Two upright side frames carry a lander's instrument floors and pass their weight to the body. Each lies in one plane. Datum: the lander's centre at floor level; y rearward, z up; mm.

- Body: pairs of M6 screws, 30 apart across the frame, clamp it end-on. Faces at y −282 (z 721 and 409) and y 326 (z 718 and 440). At both low faces an M5 screw midway holds a cross bar.
- Floors and cross-pieces butt against its inner side, 11 from the mid-plane, held by M6 screws from outside. Lower floor: y −190, 22, 240 at z 452. Upper: y −150, 60 at z 596. Top: y −190, 0, 80, 270 at z 700. Front: y −246 at z 490 and 680.
- A plastic tub hangs on M6 screws below y −128 and 172, at z 380.
- Load: half of a 113 kg payload, 554 N.
- Open to view; places to tie cables. Low cost.
- Two a year.

With eleven side fixings, four end faces and two feet in one plane, a branching frame reaches each point directly and stays open. Laser-melting could make it finer, but cost decides for sand casting in A356, laid flat. So that the metal fills the mould, the limbs are 14 to 18 mm thick and the thinnest twigs 12.

At each side fixing the limb swells to a knot, faced on both sides to 22 mm and drilled 6.6. Floors and cross-pieces then seat squarely, and one facing height serves them all.

Each end face is a short cross-bar with two M6 threads, 15 deep. Clamped with 8 kN per screw, it holds 2 × 8 × 0.2 = 3.2 kN by friction, while an even share of the load is under 150 N. The low faces also have an M5 thread between the two.

Two feet are faced at z 380 and tapped for the tub. Four pierced knots hold the casting for machining, and take cable ties afterwards.

The model, in FreeCAD:

```python
"""Carrier rib. x = 0 is its own mid-plane; y and z are measured from the lander's datum."""

import math
import FreeCAD as App
import Part
from FreeCAD import Vector

CLEAR = {4: 4.5, 5: 5.5, 6: 6.6, 8: 9, 10: 10.5}
TAP_DRILL = {4: 3.3, 5: 4.2, 6: 5, 8: 6.8, 10: 8.5}
PITCH = {4: 0.7, 5: 0.8, 6: 1, 8: 1.25, 10: 1.5}
DRILL_POINT = 0.3  # a 118 degree point, over the diameter
BAY_Y = (-304, 348)
BAY_GAP = 3
VAULT_Y = (BAY_Y[0] + BAY_GAP, BAY_Y[1] - BAY_GAP)
VAULT_Z = (355, 738)
VAULT_LONG, VAULT_MID = VAULT_Y[1] - VAULT_Y[0], sum(VAULT_Y) / 2
PANE = 8
TUB = dict(high=25, bevel=20, ledge=25, floor=6, inset=26)
LID = dict(high=35, bevel=6, ledge=16, floor=5, inset=18)
CELLS = (3, 4)
CELL_RIB = 6
PANE_Z = (VAULT_Z[0] + TUB["high"], VAULT_Z[1] - LID["high"])
MOUNTS = {"front top": (-1, 721, LID["inset"]), "front low": (-1, 409, PANE), "rear top": (1, 718, LID["inset"]), "rear low": (1, 440, PANE)}
MOUNT_PITCH = 30
MOUNT_THREAD = 15
RIB_GAP = 1
TIE_THREAD = 12
RIB_HALF = 11
RIB_SPOT = 70
DECK_SPOT = 104
CARRIER_BLEND = 1
DECK = dict(y=40, z=452, bays=5, bolts=(-190, 22, 240))
SHELF = dict(y=-45, z=596, bays=3, bolts=(-150, 60))
SPIDER_SPAN, SPIDER_Z, SPIDER_TOPS, SPIDER_FRONT = 190, 700, (-95, 175), (-246, 585)


def run(radius, *names):
    """Struts of one radius from node to node."""
    return [(a, b, radius) for a, b in zip(names, names[1:])]


THIN_Z = (1, 1, 0.7)
RIB_BOLTS = {
    **{f"deck {k}": (y, DECK["z"]) for k, y in enumerate(DECK["bolts"], 1)}, **{f"shelf {k}": (y, SHELF["z"]) for k, y in enumerate(SHELF["bolts"], 1)},
    **{f"top {k}": (y, SPIDER_Z) for k, y in enumerate([y + way * SPIDER_SPAN / 2 for y in SPIDER_TOPS for way in (-1, 1)], 1)},
    **{f"front {k}": (SPIDER_FRONT[0], SPIDER_FRONT[1] + way * SPIDER_SPAN / 2) for k, way in enumerate((-1, 1), 1)},
}
RIB_SPOTS = [(at, DECK_SPOT if "deck" in name else RIB_SPOT) for name, at in RIB_BOLTS.items()]
RIB_FEET = [VAULT_MID + way * (VAULT_LONG - 2 * TUB["inset"] + CELL_RIB) / CELLS[1] for way in (-1, 1)]  # over two of the tub's ribs
RIB_TIES = {"knot": (185, 585), "bow": (300, 575), "heel 1": (RIB_FEET[0], 422), "heel 2": (RIB_FEET[1], 422)}  # pierced, for clamping and harness ties
RIB_PADS = {name: (VAULT_Y[end > 0] - end * (LID["inset"] + RIB_GAP), z) for name, (end, z, _) in MOUNTS.items()}
TWIG = 6  # the radius of the twigs and their knots
RIB_FORKS = {"post": (-250, 590), "low front": (-198, 543), "low middle": (-64, 524), "low rear": (212, 518), "high front": (-75, 648),
             "stem": (41, 524), "high stem": (70, 648), "rail 1": (-105, 702), "rail 2": (170, 702)}  # where twigs leave the limbs
RIB_KNOTS = {"twig 1": (-205, 630), "twig 2": (-135, 500), "twig 3": (-30, 590), "twig 4": (125, 510), "twig 5": (140, 645)}
RIB_NODES = {
    **{name: (0, *at, 17, (0.85, 1, 1)) for name, at in RIB_BOLTS.items()}, **{name: (0, *at, 12) for name, at in RIB_TIES.items()},
    **{name: (0, *at, 8) for name, at in RIB_FORKS.items()}, **{name: (0, *at, TWIG) for name, at in RIB_KNOTS.items()},
    **{f"foot {k}": (0, y, PANE_Z[0] - 12, 10) for k, y in enumerate(RIB_FEET, 1)},
    **{name + what: (x, y - 10 * MOUNTS[name][0], z, 15, THIN_Z) for name, (y, z) in RIB_PADS.items() for what, x in (("", 0), (" left", -27), (" right", 27))},
}
RIB_STRUTS = [
    *run(9, "front top", "front 2", "top 1", "rail 1", "top 2", "top 3", "rail 2", "top 4", "rear top"),
    *run(9, "front low", "deck 1", "heel 1", "deck 2", "heel 2", "deck 3", "rear low"), *run(9, "heel 1", "foot 1"), *run(9, "heel 2", "foot 2"),
    *run(8, "front low", "front 1", "post", "front 2"), *run(8, "top 4", "bow", "deck 3"),
    *run(8, "front 1", "low front", "shelf 1", "low middle", "deck 2", "stem", "shelf 2", "knot", "low rear", "deck 3"),
    *run(7, "top 1", "shelf 1", "high front", "top 2"), *run(7, "shelf 2", "high stem", "top 3"), *run(7, "knot", "top 4"),
    *run(TWIG, "front 2", "twig 1", "post", "low front", "twig 2", "low middle", "twig 3", "high front", "rail 1"), *run(TWIG, "twig 1", "shelf 1"), *run(TWIG, "twig 2", "heel 1"),
    *run(TWIG, "rail 2", "twig 5", "high stem", "twig 3", "stem", "twig 4", "low rear", "bow"), *run(TWIG, "twig 5", "knot"), *run(TWIG, "shelf 2", "twig 4", "heel 2"),
    *[strut for name in MOUNTS for strut in run(15, name + " left", name, name + " right")],
]


def unit(v):
    """The vector at length 1, as a copy."""
    return v / v.Length


def corners_round(ways):
    """Shares the sphere round a node among its struts: the directions of the corners, and each strut's ring of four."""
    if len(ways) < 3:
        axis = unit(ways[0] - ways[1]) if len(ways) == 2 else ways[0]
        u = unit(axis.cross(Vector(0, 0, 1) if abs(axis.z) < 0.9 else Vector(1, 0, 0)))
        return dict(enumerate((u, axis.cross(u), -u, u.cross(axis)))), [[0, 1, 2, 3], [3, 2, 1, 0]][:len(ways)]
    ways = [unit(w + Vector(k, k * k, k ** 3) * 1e-6) for k, w in enumerate(ways)]
    count = len(ways)
    poles, left = {}, {}
    for i, j, k in [(i, j, k) for i in range(count) for j in range(i + 1, count) for k in range(i + 1, count) if j != k]:
        normal = unit((ways[j] - ways[i]).cross(ways[k] - ways[i]))
        if all(normal.dot(w - ways[i]) < 1e-10 for w in ways):
            poles[i, j, k] = normal
            left.update({edge: (i, j, k) for edge in ((i, j), (j, k), (k, i))})

    def sweep(a, b, axis):
        p, q = (v - axis * v.dot(axis) for v in (poles[left[b, a]], poles[left[a, b]]))
        return (math.atan2(p.cross(q).dot(axis), p.dot(q)) + 1e-3) % math.tau

    edges = [e for e in left if e[0] < e[1]]
    wanted = [4 * sweep(a, b, ways[a]) / math.tau for a, b in edges]
    own = [[k for k, e in enumerate(edges) if a in e] for a in range(count)]
    fits = [()]
    for _ in edges:
        fits = [c + (n,) for c in fits for n in range(3)]
    fits = [c for c in fits if all(sum(c[k] for k in ks) == 4 for ks in own)]
    sides = dict(zip(edges, min(fits, key=lambda c: sum((n - w) ** 2 for n, w in zip(c, wanted)))))
    same = {t: t for t in poles}
    for (a, b), n in sides.items():
        if n == 0:
            same = {t: same[left[a, b]] if s == same[left[b, a]] else s for t, s in same.items()}
    corners = {s: unit(sum((poles[t] for t in same if same[t] == s), Vector())) for s in set(same.values())}
    for (a, b), n in sides.items():
        if n == 2:
            axis = unit(ways[a] - ways[b])
            corners[a, b] = App.Rotation(axis, math.degrees(sweep(a, b, axis) / 2)).multVec(poles[left[b, a]])
    rings = []
    for a in range(count):
        ring, b = [], next(j for i, j in left if i == a)
        while len(ring) < 4:
            edge = (min(a, b), max(a, b))
            ring += [edge, same[left[a, b]]][2 - sides[edge]:]
            b = sum(left[a, b]) - a - b
        rings.append(ring)
    return corners, rings


def cage(nodes, struts, blend):
    """Points on the skin, the way out at each, and the quads between them. A node is (x, y, z, radius[, squeeze along x, y, z]), a strut (node, node, radius);
    blend is the radius in the crotches over the node's."""
    at = {name: Vector(*n[:3]) for name, n in nodes.items()}
    squeeze = {name: Vector(*(n[4] if len(n) > 4 else (1, 1, 1))) for name, n in nodes.items()}
    points, outs, quads, ends = [], [], [], {}

    def add_point(centre, offset, by):
        offset = Vector(offset.x * by.x, offset.y * by.y, offset.z * by.z)
        outs.append(unit(offset))
        points.append(centre + offset)
        return len(points) - 1

    def add_tube(rings):
        quads.extend([p[k], p[(k + 1) % 4], q[(k + 1) % 4], q[k]] for p, q in zip(rings, rings[1:]) for k in range(4))

    for name, node in nodes.items():
        mine = [s for s in struts if name in s[:2]]
        others = [s[1] if s[0] == name else s[0] for s in mine]
        spans = [at[other] - at[name] for other in others]
        corners, rings = corners_round([unit(s) for s in spans])
        index, fillet_r = {}, node[3] * blend
        for key, way in corners.items():
            reach = []
            for span, strut, ring in zip(spans, mine, rings):
                if key in ring:
                    cos = max(way.dot(unit(span)), 0)
                    crotch = (min(strut[2], node[3]) + fillet_r) / math.sqrt(1 - cos * cos) - fillet_r
                    reach.append(min(crotch, 0.38 * span.Length / max(cos, 0.01)))
            index[key] = add_point(at[name], way * max(sum(reach) / len(reach), node[3]), squeeze[name])
        for other, ring in zip(others, rings):
            ends[name, other] = [index[key] for key in ring]
        if len(mine) == 1:
            quads.append(ends[name, others[0]][::-1])
    for a, b, radius in struts:
        length = (at[b] - at[a]).Length
        axis = unit(at[b] - at[a])
        x_dir = unit(axis.cross(Vector(1, 0, 0) if abs(axis.x) < 0.9 else Vector(0, 0, 1)))
        y_dir = axis.cross(x_dir)
        seen = [[points[k] - at[a] for k in ring] for ring in (ends[a, b], ends[b, a][::-1])]
        phases = []
        for ring in seen:
            turns = [math.atan2(p.dot(y_dir), p.dot(x_dir)) - k * math.pi / 2 for k, p in enumerate(ring)]
            phases.append(math.atan2(sum(math.sin(t) for t in turns), sum(math.cos(t) for t in turns)))
        shift = round((phases[0] - phases[1]) / (math.pi / 2))
        twist = phases[1] + shift * math.pi / 2 - phases[0]
        first, last = max(p.dot(axis) for p in seen[0]), min(p.dot(axis) for p in seen[1])
        free = (last - first) / (nodes[a][3] + nodes[b][3])
        rings = [ends[a, b]]
        for along in (first + 2.5 * nodes[a][3], last - 2.5 * nodes[b][3]) if free > 4.5 else ((first + last) / 2,) if free > 0.9 else ():
            t = along / length
            by = squeeze[a] * (1 - t) + squeeze[b] * t
            turns = [phases[0] + twist * t + k * math.pi / 2 for k in range(4)]
            ways = [x_dir * math.cos(turn) + y_dir * math.sin(turn) for turn in turns]
            rings.append([add_point(at[a] + axis * along, way * radius, by) for way in ways])
        add_tube(rings + [[ends[b, a][::-1][(k + shift) % 4] for k in range(4)]])
    return points, outs, quads


def patches(points, outs, quads):
    """The 4 x 4 poles of each quad's bicubic patch. The cage is first let out until the skin passes through its points."""
    round_it = [[] for _ in points]
    for quad in quads:
        for k in range(4):
            round_it[quad[k]].append((quad[(k + 1) % 4], quad[(k + 2) % 4], quad[k - 1]))
    net = list(points)
    for last in (False,) * 3 + (True,):
        inner = {(v, b): (net[v] * len(fan) + (net[b] + net[d]) * 2 + net[c]) / (len(fan) + 5) for v, fan in enumerate(round_it) for b, c, d in fan}
        skin = [sum((inner[v, b] for b, _, _ in fan), Vector()) / len(fan) for v, fan in enumerate(round_it)]
        if not last:
            net = [n + out * (0.8 * out.dot(p - s)) for n, out, p, s in zip(net, outs, points, skin)]
    edge = {(v, d): (inner[v, b] + inner[v, d]) / 2 for v, fan in enumerate(round_it) for b, _, d in fan}
    return [[[skin[a], edge[a, d], edge[d, a], skin[d]],
             [edge[a, b], inner[a, b], inner[d, a], edge[d, c]],
             [edge[b, a], inner[b, c], inner[c, d], edge[c, d]],
             [skin[b], edge[b, c], edge[c, b], skin[c]]] for a, b, c, d in quads]


def bezier_face(poles):
    """A face on the bicubic patch with these poles."""
    surface = Part.BezierSurface()
    surface.increase(3, 3)
    for i, row in enumerate(poles, 1):
        for j, pole in enumerate(row, 1):
            surface.setPole(i, j, pole)
    return surface.toShape()


def flowing(nodes, struts, blend):
    """The frame as one solid."""
    skin = Part.makeCompound([bezier_face(poles) for poles in patches(*cage(nodes, struts, blend))])
    skin.sewShape()
    return Part.Solid(skin.Shells[0])


def sewn(part, tolerance):
    """The part with one tolerance at all corners of its skin's patches."""
    for vertex in part.Vertexes:
        vertex.Tolerance = tolerance
    return part


def tapped(origin, out, size, deep, spare=3):
    """A blind thread into a face, with the tap drill's hole beneath it; out points out of the metal."""
    r, floor = TAP_DRILL[size] / 2, deep + spare * PITCH[size]
    point = 2 * r * DRILL_POINT
    thread = Part.makeCylinder(size / 2, deep + 2, origin - out * deep, out)
    drilled = Part.makeCylinder(r, floor - deep, origin - out * floor, out)
    tip = Part.makeCone(0, r, point, origin - out * (floor + point), out)
    return thread.multiFuse([drilled, tip])


RIB_THREADS = [(Vector(way * MOUNT_PITCH / 2, y, z), Vector(0, MOUNTS[name][0], 0)) for name, (y, z) in RIB_PADS.items() for way in (-1, 1)]
RIB_THREADS += [(Vector(0, y, PANE_Z[0]), Vector(0, 0, -1)) for y in RIB_FEET]
TIE_THREADS = [(Vector(0, y, z), Vector(0, MOUNTS[name][0], 0)) for name, (y, z) in RIB_PADS.items() if "low" in name]


def make_carrier_rib():
    cuts = [Part.makeCylinder(d / 2, 20, Vector(side * RIB_HALF, *at), Vector(side, 0, 0)) for at, d in RIB_SPOTS for side in (-1, 1)]
    cuts += [Part.makeCylinder(CLEAR[6] / 2, 50, Vector(-25, *at), Vector(1, 0, 0)) for at in (*RIB_BOLTS.values(), *RIB_TIES.values())]
    cuts += [Part.makeBox(80, 20, 50, Vector(-40, y + MOUNTS[name][0] * 10 - 10, z - 25)) for name, (y, z) in RIB_PADS.items()]
    cuts += [Part.makeBox(40, 40, 20, Vector(-20, y - 20, PANE_Z[0] - 20)) for y in RIB_FEET]
    cuts += [tapped(*face, 6, MOUNT_THREAD, 2) for face in RIB_THREADS] + [tapped(*face, 5, TIE_THREAD, 2) for face in TIE_THREADS]
    casting = flowing(RIB_NODES, RIB_STRUTS, CARRIER_BLEND)
    return sewn(casting.cut(cuts), 0.1)


result = make_carrier_rib()
Part.show(result)
```
